Customers' links bolt to this arm on top of a servo, with M3 screws and lock nuts at four places 12 mm from the axis, and a single link may pull sideways with 245 N. It fits the end of a steel shaft with an 8 mm, 15-tooth spline, 6.6 mm at the root and 4.6 long, its grooves rounded at the root to a 0.5 mm radius and each flank flaring by 15 degrees, and an M4 thread 7.5 deep for a screw 8 mm long with a 7.8 mm head; the servo's fixed boss lies 5.2 mm below the shaft's end. With the servo centred, one spline groove stands at 36 degrees to the case and the first link at 39; yearly need is 5,000, for dusty air, and weight counts.

Four link places suit a round disc, which comes straight off the lathe. I take 6061, a third of steel's weight, and anodise it blue against wear and weather. The disc is 39 mm across and 2.4 thick, and a link's 245 N presses on its M3 hole with 34 MPa.

Below it a 13 mm hub holds the spline, broached to sit flank on flank so that the horn adds no play. An 8.6 mm mouth helps it find the shaft, and a relief 1 mm high at the socket's end gives the broach's chips somewhere to go. Above that, a 1.8 mm web rests on the shaft's end under the screw head, which leaves 6.2 mm of screw in the thread.

The hub ends 0.4 mm above the boss. Under the disc 4.6 mm stay free for the lock nuts. The link holes are set 3 degrees on from a spline tooth, to stand at 39 degrees.

CAD program (build123d, mm):

```python
"""Horn. z = 0 is the hub's lower end, 4.8 below the shaft's end; it is drawn one spline tooth, 24 degrees, short of its place on the centred servo."""

import math
from build123d import *

LEAD_IN = 0.3
HORN_D = 39
HORN_T = 2.4
HORN_EDGE = 0.2
LINK_R, LINK_HOLES, LINK_THREAD, HORN_ANGLE = 12, 4, 3, 39  # a link's screw takes a lock nut under the disc
HUB_D, HUB_R, HORN_H, HORN_WEB = 13, 0.8, 6.6, 1.8
SOCKET_BORE, SOCKET_MOUTH, SOCKET_RELIEF_D, CHIP_ROOM = 6.8, 8.6, 8.4, 1  # takes the 8 mm, 15-tooth spline flank on flank, a push fit once anodised
HORN_SCREW_CLEAR = 4.3
SPLINE_ROOT_D = 6.6
SPLINE_TEETH = 15
GROOVE_R, GROOVE_FLARE, SOCKET_TIP = 0.5, 15, (135, 120)  # the grooves are milled, not shaped, so their roots are round
SPLINE_STEP = 360 / SPLINE_TEETH  # the horn sits one tooth on


def polar(radius, degrees):
    return radius * math.cos(math.radians(degrees)), radius * math.sin(math.radians(degrees))


def level(z):
    return Plane.XY.offset(z)


def turned(outline):
    """The half section (r, z) of a round piece, ready to revolve."""
    with BuildSketch(Plane.XZ, mode=Mode.PRIVATE) as section:
        with BuildLine():
            Polyline(*outline, close=True)
        make_face()
    return section.sketch


def circle_at(builder, radius, z):
    return [e for e in builder.edges().filter_by(GeomType.CIRCLE) if abs(e.radius - radius) < 0.01 and abs(e.arc_center.Z - z) < 0.01]


def groove_flank():
    """One side of a spline groove that lies on +x: its root, where the root's round ends, and a point beyond the shaft."""
    centre = SPLINE_ROOT_D / 2 + GROOVE_R
    x, y = polar(GROOVE_R, 90 + GROOVE_FLARE)
    run, rise = polar(GROOVE_R, GROOVE_FLARE)
    return (SPLINE_ROOT_D / 2, 0), (centre + x, y), (centre + x + run, y + rise)


def socket_outline():
    """Corners of the horn's splined socket: its teeth lie on the grooves' flanks."""
    _, start, (x, y) = groove_flank()
    flank = [(SPLINE_ROOT_D / 2 + GROOVE_R + u, v) for u, v in (polar(GROOVE_R, a) for a in SOCKET_TIP)] + [start, (0.7 * x + 0.3 * start[0], 0.7 * y + 0.3 * start[1])]
    side = [(math.hypot(u, v), math.degrees(math.atan2(v, u))) for u, v in flank]
    tooth = [(r, -a) for r, a in side[::-1]] + side
    return [polar(r, a + (k + 0.5) * SPLINE_STEP) for k in range(SPLINE_TEETH) for r, a in tooth]


rim, hub, under, web = HORN_D / 2, HUB_D / 2, HORN_H - HORN_T, HORN_H - HORN_WEB
bore, mouth, relief, clear = SOCKET_BORE / 2, SOCKET_MOUTH / 2, SOCKET_RELIEF_D / 2, HORN_SCREW_CLEAR / 2
with BuildPart() as horn:
    revolve(turned([(bore, mouth - bore), (mouth, 0), (hub - LEAD_IN, 0), (hub, LEAD_IN), (hub, under), (rim - HORN_EDGE, under), (rim, under + HORN_EDGE),
                    (rim, HORN_H - HORN_EDGE), (rim - HORN_EDGE, HORN_H), (clear, HORN_H), (clear, web), (relief, web), (relief, web - CHIP_ROOM), (bore, web - CHIP_ROOM)]), Axis.Z)
    fillet(circle_at(horn, hub, under), HUB_R)
    with BuildSketch():
        Polygon(*socket_outline(), align=None)
    extrude(amount=web - CHIP_ROOM, mode=Mode.SUBTRACT)
    with Locations(level(HORN_H)):
        with PolarLocations(LINK_R, LINK_HOLES, HORN_ANGLE - SPLINE_STEP):
            Hole(LINK_THREAD / 2)

result = horn.part
```
